- Carries trim weights and a user's instrument under a flooded underwater drone, and ties two hull shells together along the belly.
- Datum: centre of the instrument bay, on the plane of the hull bosses that the part rests on; x forward, z up.
- Hull: M4 screws come up through 12 mm bosses at x -16, 4, 24, 44 and 64, y ±30. The pair at x 64 belongs to the front shell.
- Bay: two M5 studs must point down at x ±18, y 0. They stay put while users change what hangs on them.
- Above: a 4 mm tie rod runs along y 0, with its underside at z 9. A housing clamp's lug, 16 mm wide, comes down to z 3 between x 58 and 68.
- Load: about 1 kg on the studs, 10 N in air.
- Sea water, always wet.
- 20 a year.

Ten hull screws and two studs need threads that last in sea water, and weight this low helps the drone to right itself. Stainless 316 gives both. The blank is laser-cut from 5 mm plate, then drilled and tapped.

It is a frame: two rails 14 mm wide at y ±30 take the hull screws, and two cross-bars 14 mm wide at x ±18 take the studs. Ahead of the bars the middle is open, because the clamp's lug comes down to z 3, below the plate's top face.

The studs are M5 button-head screws put in from above. Their heads are 2.75 mm high, so they end at z 7.75, which is 1.25 mm under the tie rod. A 6 mm plate would leave 0.25 mm. Five millimetres gives six turns of M5 thread and seven of M4. Corners have a 3 mm radius.

The part in build123d (millimetres):

```python
"""Keel plate. Two rails, and two bars whose studs carry the weights and the payload.

x counts forward from the drone's stern, so the brief's datum, the centre of the bay, is at x = 240 here; y and z are the brief's.
"""

from build123d import *

KEEL_SCREWS = [(224 + 20 * k, y) for k in range(5) for y in (-30, 30)]
KEEL_XS = (215, 311)
KEEL_W = 74
KEEL_T = 5
KEEL_BAR = 14
WEIGHT, WEIGHT_GAP = (35, 45, 4), 1
BAY_X = 240
WEIGHT_XS = [BAY_X + way * (WEIGHT[0] + WEIGHT_GAP) / 2 for way in (-1, 1)]
CUT = Mode.SUBTRACT

with BuildPart() as keel:
    with BuildSketch() as frame:
        with Locations((sum(KEEL_XS) / 2, 0)):
            with GridLocations(0, KEEL_W - KEEL_BAR, 1, 2):
                Rectangle(KEEL_XS[1] - KEEL_XS[0], KEEL_BAR)
        with Locations(*[(x, 0) for x in WEIGHT_XS]):
            Rectangle(KEEL_BAR, KEEL_W)
        fillet(frame.vertices(), 3)
        with Locations(*KEEL_SCREWS):
            Circle(4 / 2, mode=CUT)
        with Locations(*[(x, 0) for x in WEIGHT_XS]):
            Circle(5 / 2, mode=CUT)
    extrude(amount=KEEL_T)

result = keel.part
```
